- Yearly number: 600.
- Carries liquid down to a spray nozzle and holds the nozzle in place.
- Datum: the mouth of the upper holder. Its socket has a 14.1 mm bore, is 16 mm deep, and the rod is bonded in.
- The rod's lower end must lie 80 mm below that mouth.
- The nozzle clamps on the lowest 14 mm, on a 14 mm diameter. It seals with an O-ring whose free bore is 13.4 mm when seated; the ring's groove begins 1.5 mm from the rod's end.
- Liquid at 3.5 bar, crop chemicals.
- A sideways knock of 100 N at the lower end.

Both neighbours want 14 mm outside, which is a stock tube size, so the rod is sawn from 6061 tube to 80 + 16 = 96 mm.

The knock is the main load. At the holder's mouth it makes 100 N x 80 mm = 8 N m, and a 1.5 mm wall gives 48 MPa. The liquid adds next to nothing: 0.35 MPa x 5.5 / 1.5 = 1.3 MPa.

A square sawn end would shave the O-ring. The end is therefore turned to a 20 degree cone, 1.5 mm long, that starts at 12.9 mm, inside the ring's 13.4 mm bore. It reaches full diameter just where the groove begins, so the ring seals on the cylinder. Both ends are coned, and the rod can't be fitted the wrong way round. Tumbling rounds the edges before anodising.

The model, in OpenSCAD:

```openscad
// Nozzle rod.
//
// Both ends are coned, so that either opens the nozzle's O-ring without shaving it.
//
// z = 0 is the rod's lower end, and z points up; the holder's mouth lies at z = 80.

$fn = 96;

rod_stem_l = 86;
rod_d = 14;
rod_wall = 1.5;
rod_socket = 16;
rod_end = 166;
rod_lead = 1.5;  // lead-in for the nozzle's O-ring, to ISO 3601-2
rod_lead_angle = 20;

function lean(height, draft) = height * tan(draft);

rod_l = rod_end - rod_stem_l + rod_socket;
rod_tip_d = rod_d - 2 * lean(rod_lead, rod_lead_angle);

module nozzle_rod() {
    bore = rod_d - 2 * rod_wall;
    rotate_extrude()
        polygon([
            [bore / 2, 0],
            [rod_tip_d / 2, 0],
            [rod_d / 2, rod_lead],
            [rod_d / 2, rod_l - rod_lead],
            [rod_tip_d / 2, rod_l],
            [bore / 2, rod_l]
        ]);
}

nozzle_rod();
```
